- One of three fingers, 120° apart, that centre and hold round parts 15 to 26 mm across, deep in a fixture.
- Datum: the gripper's centre line and the jaw's pad; the finger hangs down from the pad.
- The jaw's pad is 14.3 mm wide, from radius 17.4 to 44.3. It has M5 threads at radii 23.3 and 39.3, at least 9 mm deep, each with an 8 mm locating sleeve that stands 1.7 mm proud.
- From this position the jaw moves 2.5 mm inward and 5.9 mm outward.
- The fingers must reach 70 mm into a round mouth 85 mm across, and open fully inside it. The finger may be up to 96.5 mm long.
- Load: 396 N outward at the tip.
- Light, since a robot carries it; oil mist and chips.
- 1,500 a year, interchangeable.

Reach sets the shape: a wide foot for the screws, then a narrow shank that fits the fixture. I mill it from 7075-T6 flat bar as one profile, 15.7 mm wide, and anodise it.

It is 95.5 mm long, with 82 mm clear below the foot. The shank's outer face is at radius 31.4; opened by 5.9 mm, the three span 76 mm. At the foot, 396 N × 72 mm gives 51 MPa in the 14.7 mm thick shank.

The tip steps in to radius 7.8 and has a shallow V, 13 mm wide and 1.3 mm deep. It touches a part along two lines and takes 12.9 to 29.4 mm over the jaw's travel.

The inner screw lies inside the shank. Its head seats 42.2 mm down, reached through a 9 mm bore from the tip, so an M5 x 50 enters the jaw by 7.8 mm. The outer one, M5 x 16, enters as far. Sleeve seats 2.2 mm deep locate the finger.

The model, in CadQuery:

```python
"""Finger."""

from math import radians, tan
import cadquery as cq

EDGE = 0.3  # broken edges and small lead-ins
FINGER_HOLES = (23.3, 39.3)
FINGER_SCREW_CLEAR = 5.5
FINGER_SCREW_BORE = 9
SLEEVE_D = 8
SLEEVE_SEAT = 2.2
FINGER_L, FINGER_W, FINGER_CORNER = 95.5, 15.7, 0.6
FINGER_EDGE = 0.4
FOOT_END, FOOT_H, FOOT_ROOT = 45.3, 13.6, 3.2
SHANK_IN, SHANK_OUT = 16.7, 31.4
KNEE_ANGLE, KNEE_RADIUS = 37.5, 5
TIP_IN, TIP_OUT, TIP_L, TIP_ROOT = 7.8, 17.9, 19.4, 4.2
VEE_W, VEE_DEPTH, VEE_ROOT = 13, 1.3, 3.2
OUTER_SEAT = 8.2
INNER_SEAT = 42.2

VEE = [(TIP_IN - VEE_DEPTH, -VEE_W), (TIP_IN + VEE_DEPTH, 0), (TIP_IN - VEE_DEPTH, VEE_W)]
KNEE_Z = -FINGER_L + (SHANK_OUT - TIP_OUT) / tan(radians(KNEE_ANGLE))
FINGER = [(SHANK_IN, 0), (SHANK_IN, TIP_L - FINGER_L, TIP_ROOT), (TIP_IN, TIP_L - FINGER_L, FINGER_CORNER),
          (TIP_IN, -FINGER_L, FINGER_CORNER), (TIP_OUT, -FINGER_L, FINGER_CORNER), (SHANK_OUT, KNEE_Z, KNEE_RADIUS),
          (SHANK_OUT, -FOOT_H, FOOT_ROOT), (FOOT_END, -FOOT_H, FINGER_CORNER), (FOOT_END, 0)]

finger = (
    cq.Workplane("XZ", origin=(0, FINGER_W / 2, 0))
    .polyline([corner[:2] for corner in FINGER])
    .close()
    .extrude(FINGER_W)
)
for x, z, *radius in FINGER:
    if radius:
        finger = finger.edges(cq.selectors.NearestToPointSelector((x, 0, z))).fillet(radius[0])
finger = finger.faces("|Y").edges().chamfer(FINGER_EDGE)

vee = (
    cq.Workplane("XY", origin=(0, 0, -FINGER_L))
    .polyline(VEE)
    .close()
    .extrude(TIP_L)
    .edges(">X")
    .fillet(VEE_ROOT)
)
finger = finger.cut(vee)

sleeves = (
    cq.Workplane("XY")
    .pushPoints([(x, 0) for x in FINGER_HOLES])
    .circle(SLEEVE_D / 2)
    .extrude(-SLEEVE_SEAT)
)
finger = finger.cut(sleeves).faces(">Z").edges("%CIRCLE").chamfer(EDGE)

from_below = cq.Workplane(cq.Plane(origin=(0, 0, -FINGER_L), xDir=(1, 0, 0), normal=(0, 0, -1)))
for x, seat in zip(FINGER_HOLES, (INNER_SEAT, OUTER_SEAT)):
    finger = (
        finger.copyWorkplane(from_below)
        .pushPoints([(x, 0)])
        .cboreHole(FINGER_SCREW_CLEAR, FINGER_SCREW_BORE, FINGER_L - seat)
    )

result = finger
```
